Design the belly plate of a small camera quadcopter that lands on grass and concrete. It clamps four arms from below and carries the nose. Measured in mm from the centre of the flight boards, x sideways and y rearwards, M2 screws pass up through it at (±14.5, ±22.5), (±6.2, -19.1) and (±6.3, 18.8) into the arm joints, and at (±17.5, -50.5) into two nose posts. The camera housing sits on it, and the housing's chin hangs down in front from y = -56.5. A 1.3 mm key must reach screw heads above it at (±10, ±10). The ground is 4 mm below the arms, and button heads 1.3 mm high must fit in that space too. Crash loads are 50 N at an arm's end, 57 mm outside its outer screw, or 50 N upwards on the housing at y = -63. The yearly need is 200.

Height comes first: 2 mm of plate and 1.3 mm of screw head leave 0.7 mm above the ground. A thicker plate would soon put the heads on the concrete, so the strength has to come from the alloy, 7075-T6, milled from sheet.

An arm knock loads the edge of a 4.3 mm radius lug with about 248 N. Across the screw hole that is 248 x 4.3 / (6.4 x 2² / 6) = 250 MPa, about half of yield.

Towards the nose, a window leaves two legs about 8.5 mm wide. If they carry the nose knock alone, they see 50 x 29 / (2 x 8.5 x 2² / 6) = 128 MPa.

The front edge ends at y = -56.3, 0.2 mm behind the chin, so the plate drops straight down for repairs while the housing stays on. Four 3 mm holes let the key through to the board screws. The ten fixing holes are 2.2 mm, and a 12 mm square window opens the centre.

The part in build123d (millimetres):

```python
"""Bottom plate."""

from math import acos, atan2, cos, degrees, hypot, radians, sin
from build123d import *

FRONT_MOTOR, REAR_MOTOR = (55, -39), (51, 39)
NOSE_POST = (17.5, -50.5)
FRONT_POST = (14.5, -22.5)
REAR_POST = (14.5, 22.5)
STACK_PITCH = 20  # 20 x 20 flight stack standard
SIDES = (-1, 1)
STACK_HOLES = [(i * STACK_PITCH / 2, j * STACK_PITCH / 2) for j in SIDES for i in SIDES]
PLATE_T = 2
M2_CLEAR = 2.2
LUG_R = 4.3
ARM_BOLT_STEP = 9  # from the post to the arm's inner screw
KEY_HOLE_D = 3  # lets a key reach the stack screws
WAIST = [(*FRONT_POST, LUG_R), (23, -8, -10), (23, 8, -10), (*REAR_POST, LUG_R)]
BOTTOM_OUTLINE = [(13.5, -53.3, 3), (*NOSE_POST, 3.8), (25, -34, -10.5), *WAIST, (0, 34, -10)]
CENTRE_WINDOW = [(3, -3, 3), (3, 3, 3)]
CHIN_WINDOW = [(5, -45, 3), (2.5, -33, 3)]
ROTORS = [("front right", -1, FRONT_MOTOR, FRONT_POST, 289, -1), ("rear right", -1, REAR_MOTOR, REAR_POST, 65, 1),
          ("rear left", 1, REAR_MOTOR, REAR_POST, 313, -1), ("front left", 1, FRONT_MOTOR, FRONT_POST, 285, 1)]


def pair(x, y):
    return [(side * x, y) for side in SIDES]


def flipped(circles):
    return [(-x, y, r) for x, y, r in reversed(circles)]


def both_sides(half):
    """The left half of an outline, completed across x = 0."""
    return [*half, *(c for c in flipped(half) if c[0])]


def belt(circles):
    """The face inside a belt of tangents and arcs that runs round the circles."""
    ahead = [*circles[1:], circles[0]]
    leave = [atan2(b[1] - a[1], b[0] - a[0]) - acos((a[2] - b[2]) / hypot(b[0] - a[0], b[1] - a[1])) for a, b in zip(circles, ahead)]
    on = lambda c, angle: Vector(c[0] + c[2] * cos(angle), c[1] + c[2] * sin(angle))
    edges = []
    for k, (here, there) in enumerate(zip(circles, ahead)):
        meet = leave[k - 1]
        wrap = (leave[k] - meet) % radians(360) - radians(360) * (here[2] < 0)
        edges.append(Edge.make_three_point_arc(on(here, meet), on(here, meet + wrap / 2), on(here, leave[k])))
        edges.append(Edge.make_line(on(here, leave[k]), on(there, leave[k])))
    return Face(Wire(edges))


def reach(motor, post):
    return hypot(motor[0] - post[0], motor[1] - post[1])


def arm_place(side, motor, post):
    return Location((side * motor[0], motor[1], 0), degrees(atan2(motor[1] - post[1], side * (motor[0] - post[0]))))


POST_HOLES = [*pair(*FRONT_POST), *pair(*REAR_POST)]
ARM_BOLTS = [tuple((arm_place(s, m, p) * Pos(-reach(m, p) - ARM_BOLT_STEP, 0)).position)[:2] for _, s, m, p, *_ in ROTORS]

with BuildPart() as plate:
    with BuildSketch():
        add(belt(both_sides(BOTTOM_OUTLINE)))
        for window in (CENTRE_WINDOW, CHIN_WINDOW):
            add(belt(both_sides(window)), mode=Mode.SUBTRACT)
    extrude(amount=PLATE_T)
    with Locations(*POST_HOLES, *pair(*NOSE_POST), *ARM_BOLTS):
        Hole(M2_CLEAR / 2)
    with Locations(*STACK_HOLES):
        Hole(KEY_HOLE_D / 2)

result = plate.part
```
